An air nozzle that spreads mites over a crop is aimed by hand from a post, and this part carries it. With the post's axis as datum and x pointing forward, the post is 40 mm square with 4 mm corners and runs through the part. The nozzle's holder turns on an M6 stud at x 40, y 52, and is clamped by a knob from below. An M5 screw in the holder, 46 mm from the stud, reaches down; its swing must be limited to 60°, evenly about x. Under the part sits a rubber collar, 56 mm square and 20 mm thick, on which a 5 kg head may fall 400 mm. The part must end before x 117. The machines take 60 a year.

The plate has three jobs: to hold a pivot, limit a swing and back a collar. One flat piece of 3 mm 304 does all three.

A 6.6 mm hole takes the stud. Round it runs an arc slot, 5.5 mm wide at 46 mm radius, whose ends stop the M5 screw after 60°. No separate stops are needed. The front edge lies at x 95, which leaves 6 mm of metal beyond the slot.

The post passes a 40.2 mm square hole and is welded in. The plate reaches 28 mm from the axis on the sides away from the nozzle, so the collar is backed to its edge. A fall brings 5 × 9.81 × 0.4 = 20 J; if the rubber gives 8 mm, the mean force is 2.5 kN, or 5 MPa of shear round the post.

The laser cuts everything in one run, with no bend or thread.

The part in OpenSCAD (millimetres):

```openscad
// Nozzle shelf. It goes round the post, and backs the collar.

$fn = 96;

TUBE = [40, 2, 4];
BAR = TUBE[0];
THIN_PLATE = 3;
CLEAR_5 = 5.5;  // ISO 273 clearance holes
CLEAR_6 = 6.6;
WELD_PLAY = 0.2;
COLLAR = [56, 20];
NOZZLE_SHELF = [95, 18, 85];
AIM_AT = [40, 52];
SADDLE_X = 40;
SADDLE_HOLES = 23;
AIM_R = norm([SADDLE_X, SADDLE_HOLES]);
AIM_SWING = 2 * atan2(SADDLE_HOLES, SADDLE_X);

function polar(r, a) = r * [cos(a), sin(a)];

// Rounds the outer and the inner corners.
module outline(points, radius) {
    offset(r = radius) offset(delta = -radius)
        offset(r = -radius) offset(delta = radius)
            polygon(points);
}

module rounded(size, radius) {
    offset(r = radius) square(size - 2 * radius, center = true);
}

// A slot with round ends, along an arc from -half to half about the origin.
module slot_arc(r, half, width) {
    steps = 48;
    polygon([
        for (i = [1 : steps - 1]) polar(r + width / 2, -half + 2 * half * i / steps),
        for (i = [0 : steps]) polar(r, half) + polar(width / 2, half + 180 * i / steps),
        for (i = [1 : steps - 1]) polar(r - width / 2, half - 2 * half * i / steps),
        for (i = [0 : steps]) polar(r, -half) + polar(width / 2, -half + 180 + 180 * i / steps)
    ]);
}

// It reaches rim from the post's axis on the sides away from the nozzle.
module shelf_plate(rim) {
    front = NOZZLE_SHELF[0];
    near = NOZZLE_SHELF[1];
    far = NOZZLE_SHELF[2];
    half = AIM_SWING / 2 - (CLEAR_5 - 5) / 2 / AIM_R * 180 / PI;
    difference() {
        outline([[-rim, -rim], [rim, -rim], [rim, near], [front, near], [front, far], [-BAR / 2 + 6, far], [-rim, rim]], 3);
        translate(AIM_AT) {
            circle(d = CLEAR_6);
            slot_arc(AIM_R, half, CLEAR_5);
        }
    }
}

linear_extrude(THIN_PLATE)
    difference() {
        shelf_plate(COLLAR[0] / 2);
        rounded(BAR + WELD_PLAY, TUBE[2]);
    }
```
